Under a washbasin this piece spreads the pull of two M6 studs onto the deck, through a 2 mm rubber washer of the same outline. The deck's hole, up to 35 mm, is the datum, with +x to the rear. The studs hang at x 9.5, y ±7 mm and take nuts 10 mm across flats, each pulling about 2.1 kN. Two hoses already hang at x -4.5, y ±7 mm, with ferrules 13 mm in diameter, so the piece must be slipped on from the side by a fitter working by feel. It lives in damp air, out of sight. The yearly need is 60,000.

Since the hoses are in place first, the plate is open at the front. The gap is 28 mm wide for ferrules that span 27 mm, and it ends at x 2.2 mm, just behind them.

The outline is a 52 mm circle, cut off at x -14 mm. Round a 35 mm hole it overlaps the deck by 8.5 mm. The stud holes are 6.6 mm, so the plate slips over both studs easily, and 4 mm of metal remains between each hole and the gap.

The studs pull inside the hole while the deck bears outside it, so the plate must bridge about 6 mm in bending. I use 4 mm S355 steel. It is out of sight, so zinc plating against damp is enough.

Holes are pierced and the outline blanked in two press stations. The front corners are rounded by 3 mm for the fitter's fingers.

The part in FreeCAD (millimetres):

```python
"""Horseshoe plate."""

import math

import FreeCAD as App
import Part
from FreeCAD import Vector

STUD_X = 9.5
STUD_Y = 7
STUD_HOLE = 6.6
SHOE_D, SHOE_T, SHOE_GAP, SHOE_THROAT, SHOE_END, SHOE_R = 52, 4, 28, 2.2, -14, 3
STUDS = [(STUD_X, STUD_Y), (STUD_X, -STUD_Y)]
thickness = SHOE_T

end_y = math.sqrt((SHOE_D / 2) ** 2 - SHOE_END**2)


def upright_edges(shape, x):
    """Edges along Z that stand at the given x."""
    return [
        e
        for e in shape.Edges
        if all(abs(v.X - x) < 1e-4 for v in e.Vertexes)
        and abs(e.Vertexes[0].Z - e.Vertexes[-1].Z) > thickness / 2
    ]


rim = Part.Arc(
    Vector(SHOE_END, -end_y, 0),
    Vector(SHOE_D / 2, 0, 0),
    Vector(SHOE_END, end_y, 0),
).toShape()
inside = Part.makePolygon([
    Vector(SHOE_END, end_y, 0),
    Vector(SHOE_END, SHOE_GAP / 2, 0),
    Vector(SHOE_THROAT, SHOE_GAP / 2, 0),
    Vector(SHOE_THROAT, -SHOE_GAP / 2, 0),
    Vector(SHOE_END, -SHOE_GAP / 2, 0),
    Vector(SHOE_END, -end_y, 0),
])
shoe = Part.Face(Part.Wire([rim] + inside.Edges)).extrude(Vector(0, 0, thickness))

# throat corners, then the ends of the legs
shoe = shoe.makeFillet(2 * SHOE_R, upright_edges(shoe, SHOE_THROAT))
shoe = shoe.makeFillet(SHOE_R, upright_edges(shoe, SHOE_END))

for x, y in STUDS:
    shoe = shoe.cut(Part.makeCylinder(STUD_HOLE / 2, thickness, Vector(x, y, 0)))

result = shoe
Part.show(result)
```
